The front panel of a half-rack controller carries display and keypad boards on its back. This part joins the panel to the case, so that the whole front comes off by screws on the outside. x from centre, z from the bench, depth from the panel's back face; mm.

- Case inside: walls ±96, floor 13.5, cover 120.5.
- Case screws, M4, at depth 10.5: each wall at z 44 and 80; cover at x 0.
- Strips 4 thick line the walls above z 94, from depth 10 backwards.
- Panel: M4 screws from the front at (±84, 105); M4 studs pointing back at (±86, 28).
- The boards on the panel pass through the part: x -72 to 78.5, z 18 to 110.
- Repeated removal; room air; 2,000 a year.

The boards fill nearly the whole front, so only a narrow border is left. The part is a portal, open at the bottom: two legs and a top bar round an opening 159 mm wide that ends at z 111. The boards pass with 1 mm to spare at the nearest places, at one side and at the top.

It is 1.5 mm stainless 304, turret-punched and folded. Flanges 17 mm deep run back along both walls and under the cover, and take the case screws. The wall flanges stop at z 91.5, below the strips.

The front comes off repeatedly, so the threads matter. Each is extruded into a collar and tapped: 3 mm of steel, 4.3 pitches of M4, against 2.1 in the bare sheet. Two more collars take the panel's upper screws, and 4.8 mm holes take its studs.

CAD program (OpenSCAD, mm):

```openscad
// Front frame, drawn face up: y is the height above the bench (z in the brief),
// and depth runs towards -z from the panel's back face at z = 0.

$fn = 96;
eps = 0.01;

WIDTH = 195;
HEIGHT = 110;
DEPTH = 418;
SHEET = 1.5;
BEND_R = 1.5;
FOLD = SHEET + BEND_R;
FOOT_H = 12;
BOTTOM = FOOT_H;
TOP = FOOT_H + HEIGHT;
FLOOR = BOTTOM + SHEET;
CEILING = TOP - SHEET;
WALL = WIDTH / 2 - SHEET;
M4_CLEAR = 4.8;
COLLAR_D = 4 + SHEET;  // extruded round the M4 threads in sheet
COLLAR_H = 1.5;
FLANGE_SCREW_Z = 44;
FRAME_SCREW_Y = 407.5;
FRAME_SCREW_ZS = [FLANGE_SCREW_Z, 80];
PANEL_BOTTOM = FLOOR + 0.5;
SHOULDER_Z = 91.5;
TAB_DEPTH = 17;
FRAME_OPENING = [-79.5, 79.5, PANEL_BOTTOM, 111];
// angle, edge, span, depth, holes
FRAME_FLANGES = [
    [90, CEILING, [-88, 88], TAB_DEPTH, [[0, DEPTH - FRAME_SCREW_Y]]],
    for (a = [0, 180])
        [a, WALL, [FLOOR + FOLD, SHOULDER_Z], TAB_DEPTH,
         [for (z = FRAME_SCREW_ZS) [z, DEPTH - FRAME_SCREW_Y]]]
];
FRONT_SCREWS = [[-84, 105], [84, 105]];
FRONT_STUDS = [[-86, 28], [86, 28]];

function between(left, right, low, high) =
    [[left, low], [right, low], [right, high], [left, high]];

// An extruded M4 collar, down from the outside of the sheet.
module collar() {
    translate([0, 0, -SHEET - COLLAR_H])
        cylinder(d = COLLAR_D, h = SHEET + COLLAR_H);
}

module tapped_hole() {
    translate([0, 0, -FOLD - eps])
        cylinder(r = 2, h = FOLD + 2 * eps);
}

module flange_profile(edge, depth) {
    translate([edge - FOLD, -FOLD])
        intersection() {
            difference() {
                circle(FOLD);
                circle(BEND_R);
            }
            square(FOLD);
        }
    polygon(between(edge - SHEET, edge, -depth, -FOLD));
}

// A flange folded down from a sheet whose outside is z = 0; tapped holes have an extruded M4 collar.
module flange(angle, edge, span, depth, holes) {
    way = (angle == 0 || angle == 270) ? 1 : -1;
    start = min(way * span[0], way * span[1]);
    end = max(way * span[0], way * span[1]);
    rotate([0, 0, angle])
        difference() {
            union() {
                translate([0, end, 0])
                    rotate([90, 0, 0])
                        linear_extrude(height = end - start)
                            flange_profile(edge, depth);
                for (h = holes)
                    translate([edge, way * h[0], -h[1]])
                        rotate([0, 90, 0])
                            collar();
            }
            for (h = holes)
                translate([edge, way * h[0], -h[1]])
                    rotate([0, 90, 0])
                        tapped_hole();
        }
}

difference() {
    union() {
        translate([0, 0, -SHEET])
            linear_extrude(height = SHEET)
                difference() {
                    polygon(between(FOLD - WALL, WALL - FOLD, FLOOR + FOLD, CEILING - FOLD));
                    polygon(between(FRAME_OPENING[0], FRAME_OPENING[1],
                                    FRAME_OPENING[2], FRAME_OPENING[3]));
                    for (p = FRONT_STUDS)
                        translate(p)
                            circle(d = M4_CLEAR);
                }
        for (f = FRAME_FLANGES)
            flange(f[0], f[1], f[2], f[3], f[4]);
        for (p = FRONT_SCREWS)
            translate(p)
                collar();
    }
    for (p = FRONT_SCREWS)
        translate(p)
            tapped_hole();
}
```
